A 340 g spray atomizer hangs from a fixed neck under each arm of a drone, with a hose and a lead already plugged into it, so it must be drawn up and held without turning. With the upper face of the neck's flange as datum, the flange is 36.4 mm across and 2 mm thick, and the neck above it narrows upward from 33 mm. The atomizer's face meets the flange's underside and carries an M38 x 1 male thread for 7 mm below it. The joint is undone by hand for cleaning and is wet with farm chemicals. The yearly need is 1,600.

The part that turns must be separate from both the neck and the atomizer, so this is a loose threaded ring. Its 33.4 mm bore drops over the neck from above and stops on the flange. The lip there is 1.5 mm thick and overlaps the flange by 1.5 mm all round, plenty for a 340 g unit.

Below the lip an M38 x 1 thread runs for 8 mm. The flange takes up the first two, which leaves six full turns on the atomizer. The outside is 41 mm, so 1.5 mm of wall remains over the thread. A raised band, 44 mm across and 3 mm high, stands at the top for the fingers. Its edge runs round the ring, the way the fingers turn, so wet fingers would slip on a smooth band: a straight knurl of 1 mm pitch, 0.4 mm deep, runs across it.

Everything but the knurl is round, so the ring is turned from 6061 tube, where most of the bore already exists, and the knurl is cut on the same lathe. A moulded ring would need an unscrewing core for its thread. Tumbling takes off the sharp edges, and anodising guards against the chemicals. The thread is anodised too, since bare aluminium could corrode there and seize; its pitch diameter is cut 0.02 mm larger, which a film of 0.01 mm takes up.

The model, in CadQuery:

```python
"""Union ring. Draws the atomizer up to its neck without turning it, so hose and lead are plugged in first, in the open.

z points up, and z = 0 lies 15 above the upper face of the neck's flange."""

import math
import cadquery as cq

CONE_DS = (26, 33)
CONE_H = 15
UNION_M = 38
UNION_D = 41
UNION_BEAD = (44, 3)
UNION_LIP = 1.5
UNION_THREAD = 8
KNURL_PITCH = 1
KNURL_DEPTH = 0.4


def turned(profile):
    """A solid of revolution about z from its (radius, z) outline."""
    return cq.Workplane("XZ").polyline(profile).close().revolve(360, (0, 0), (0, 1))


UNION_TOP, UNION_BOTTOM, UNION_BORE = UNION_LIP - CONE_H, -CONE_H - UNION_THREAD, CONE_DS[1] + 0.4

bead, high = UNION_BEAD

union = turned([(UNION_BORE / 2, UNION_TOP), (bead / 2, UNION_TOP), (bead / 2, UNION_TOP - high), (UNION_D / 2, UNION_TOP - high), (UNION_D / 2, UNION_BOTTOM),
                (UNION_M / 2, UNION_BOTTOM), (UNION_M / 2, -CONE_H), (UNION_BORE / 2, -CONE_H)])

# the band's straight knurl, in 90 degree grooves
groove = (
    cq.Workplane("XY")
    .polyline([(-KNURL_DEPTH, 0), (0.05, -KNURL_DEPTH - 0.05), (0.05, KNURL_DEPTH + 0.05)])
    .close()
    .extrude(-UNION_BOTTOM)
)
knurl = (
    cq.Workplane("XY", origin=(0, 0, UNION_BOTTOM))
    .polarArray(bead / 2, 0, 360, round(math.pi * bead / KNURL_PITCH))
    .eachpoint(groove.val(), useLocalCoordinates=True)
)
union = union.cut(knurl)  # it passes outside the ring below the band

result = union
```
